In the hopper of a cigarette tester, a 50 mm drum carries off one rod at a time in a flute, and a roller parallel to it, 39.6 mm from axis to axis, must sweep back all other rods without marking them. Measured from mid-length, two 688 bearings (8 × 16 × 5 mm) sit 77 to 82 mm out in the side walls, the right one free to float 0.5 mm, and a drive sheave with an 8 mm bore and an M3 set screw sits 86 to 92 mm out on the left; a fixed wall passes 15 mm from the roller's axis. The soft rods are 4.9 to 9.1 mm thick and at least 55 mm long, lie against the right wall and stand up to 0.3 mm out of the drum; the roller turns at up to 39 rpm in tobacco dust, its belt pulls with at most 100 N, and 20 are needed a year.

The roller has to grip soft rods yet leave the one in the flute alone. I let rubber O-rings, 19 × 4 mm, do the sweeping, and turn shaft and body in one piece from 303 stainless steel, which cuts freely and needs only passivating.

Five grooves, 4 mm wide, have a 20 mm floor that stretches the rings by 5 %. The rings then measure about 28 mm outside and leave 39.6 − 25 − 14 = 0.6 mm to the drum: a rod 0.3 mm proud passes, a loose one cannot. At 33 mm pitch, even a 55 mm rod against the right wall meets two rings.

Between them the body is 22 mm thick. Its gap to the drum is 3.6 mm, too narrow for the thinnest rod.

Shoulders of 10 mm diameter touch only the bearings' inner rings. The seats are 8.005 mm for a light press; the tail is 7.97 mm, so bearing and sheave slide on, and has a flat for the set screw. The belt bends it by 100 N × 9.5 mm, or 19 N/mm² at 8 mm diameter.

The part in build123d (millimetres):

```python
"""Reject roller."""

import math
from build123d import *

CUT = Mode.SUBTRACT
JOURNAL_GRIP = 0.005
HOPPER_HALF = 77
CHEEK_T = 8
HOPPER_OUT = HOPPER_HALF + CHEEK_T
DRUM_BORE = 10
DRUM_HALF = HOPPER_HALF - 1
JOURNAL = 8
FLAT_END = -HOPPER_OUT - 1
ROLLER_D = 22
RING_BORE = 20
RING_CORD = 4
RINGS = 5
RING_PITCH = 33
SHEAVE_X = -89
SHEAVE_W = 6
FEED_BEARING = (8, 10.6, 16, 5)


def span(half):
    return -half, half


RING_XS = [(k - (RINGS - 1) / 2) * RING_PITCH for k in range(RINGS)]
JOURNAL_FLAT = JOURNAL / 2 - 0.5


def block(xs, ys, zs, mode=Mode.ADD):
    with Locations((sum(xs) / 2, sum(ys) / 2, sum(zs) / 2)):
        Box(*(abs(b - a) for a, b in (xs, ys, zs)), mode=mode)


def rounds(d, zs, places=(Pos(),), mode=Mode.ADD):
    """Cylinders along the z axis of each place."""
    with Locations(*[place * Pos(0, 0, sum(zs) / 2) for place in places]):
        Cylinder(d / 2, abs(zs[1] - zs[0]), mode=mode)


def bore(d, zs, places=(Pos(),)):
    rounds(d, zs, places, CUT)


def outline(points):
    """A face within straight lines; a point's third number is the radius of that corner."""
    corners, edges, path = [Vector(p[0], p[1]) for p in points], [], []
    for k, point in enumerate(points):
        here = corners[k]
        if len(point) == 2:
            path.append([here])
            continue
        back, on = (corners[k - 1] - here).normalized(), (corners[(k + 1) % len(points)] - here).normalized()
        half = math.acos(back.dot(on)) / 2
        reach = point[2] / math.tan(half)
        path.append([here + back * reach, here + (back + on).normalized() * point[2] * (1 / math.sin(half) - 1), here + on * reach])
    for this, following in zip(path, path[1:] + path[:1]):
        edges += [Edge.make_three_point_arc(*this)] if len(this) == 3 else []
        edges.append(Edge.make_line(this[-1], following[0]))
    face = Face(Wire(edges))
    return face if face.normal_at().Z > 0 else -face


def turned(points, place=Pos(), mode=Mode.ADD):
    """Revolves (diameter, z) points about the z axis of place."""
    section = place * (Plane.XZ * outline([(p[0] / 2, *p[1:]) for p in points]))
    revolve(section, Axis(place.position, Plane(place).z_dir), mode=mode)


def feed_shaft(d, tail):
    """A shaft between the cheeks, with a seat for each bearing and a tail with a flat for its wheels."""
    end, seat, slip = HOPPER_HALF + FEED_BEARING[3], JOURNAL + JOURNAL_GRIP, JOURNAL - 0.03
    turned([(0, tail), (slip - 1, tail), (slip, tail + 0.5), (slip, -end - 0.5), (seat, -end), (seat, -HOPPER_HALF), (d, -HOPPER_HALF),
            (d, HOPPER_HALF), (seat, HOPPER_HALF), (seat, end - 0.5), (seat - 1, end), (0, end)])
    block((JOURNAL_FLAT, JOURNAL), span(JOURNAL), (tail, FLAT_END), CUT)


with BuildPart() as roller:
    feed_shaft(DRUM_BORE, SHEAVE_X - SHEAVE_W / 2)
    rounds(ROLLER_D, span(DRUM_HALF))
    bore(ROLLER_D, span(RING_CORD / 2), [Pos(0, 0, x) for x in RING_XS])
    rounds(RING_BORE, span(DRUM_HALF))

result = roller.part
```
